- Four identical pieces in each switch: two are pivots for flat levers, and two anchor the levers' return springs.
- All stand on a 5 mm steel frame in 8.2 mm holes. Heights are from the frame's top face.
- Levers: 3 mm thick, bored 6.2 mm, lying from 7.4 to 10.4 mm. They swing freely and are kept on by a DIN 6799 clip, size 4, which is 0.7 mm thick.
- Springs: a hook of 0.8 mm wire pulls sideways at 14.9 mm and must not climb off.
- Worst load: one lever is a pawl that blocks the switch. A 200 N heave on the handle gives 21 Nm, and at 35 mm radius that is 600 N on its pivot.
- Levers are fitted and removed from above.
- Dry, greased. The yearly need is 6,000.

Pivot and spring anchor need the same foot and much the same height, so one stud with two grooves does both jobs, and 6,000 a year come from one lathe setting.

From the frame upwards:

- **Spigot,** 8 mm across and 4 mm long. It stays 1 mm inside the frame, so the stud seats on its collar for welding.
- **Collar,** 14 mm across and 7.3 mm high, which carries the lever at its level and keeps it flat.
- **Pin,** 6 mm, with 0.2 mm of play in the lever's bore.
- **Clip groove** at 10.6 mm, 4 mm across at its bottom. With the clip's own 0.1 mm of play in the groove, it leaves the lever 0.4 mm of end play.
- **Hook groove,** 1.2 mm wide round 14.9 mm, so the 0.8 mm wire lies loosely but can't slide off.

Both grooves are above the lever, so the pawl's load never crosses them. At the pin's root 600 N x 1.6 mm / 21 mm³ gives 45 MPa, and S235 bar is enough.

The model, in FreeCAD:

```python
"""Stud. Heights are from the outer face of the 1.5 mm wall under the frame; the frame's top face is at z = 6.5."""

import FreeCAD as App
import Part
from FreeCAD import Vector

SHEET = 1.5
PLATE = 3
PIN_D = 6
RUN, PLAY = 0.1, 0.2  # play of a turned fit, and of a cut hole
FRAME_T = 5
DISC_Z = 13.9
COLLAR_D = 14
SPIGOT_D = 8
GROOVE_D = 4
GROOVE_W = 0.8
HOOK_RISE = 4.5
STUD_TIP = 6.5
STUD = [SHEET + 1, (SPIGOT_D, SHEET + FRAME_T), (COLLAR_D, DISC_Z - RUN), (PIN_D, DISC_Z + PLATE + STUD_TIP)]


def stud_grooves(face):
    """One for a DIN 6799 clip over the lever's face, and a wider one, of two cuts, for a spring's hook."""
    hook = face + HOOK_RISE - GROOVE_W / 2
    return face + PLAY, hook - PLAY, hook + PLAY


def make_ring(bore, d, height, z):
    base = Vector(0, 0, z)
    return Part.makeCylinder(d / 2, height, base).cut(Part.makeCylinder(bore / 2, height, base))


steps = STUD
grooves = stud_grooves(DISC_Z + PLATE)
edge = 0.3

z = steps[0]
cylinders = []
for d, top in steps[1:]:
    cylinders.append(Part.makeCylinder(d / 2, top - z, Vector(0, 0, z)))
    z = top
piece = cylinders[0].multiFuse(cylinders[1:]).removeSplitter()

top_edges = [e for e in piece.Edges if abs(e.CenterOfMass.z - z) < 1e-4]
piece = piece.makeChamfer(edge, top_edges)

for z in grooves:
    piece = piece.cut(make_ring(GROOVE_D, PIN_D + 1, GROOVE_W, z))

result = piece.removeSplitter()
Part.show(result)
```
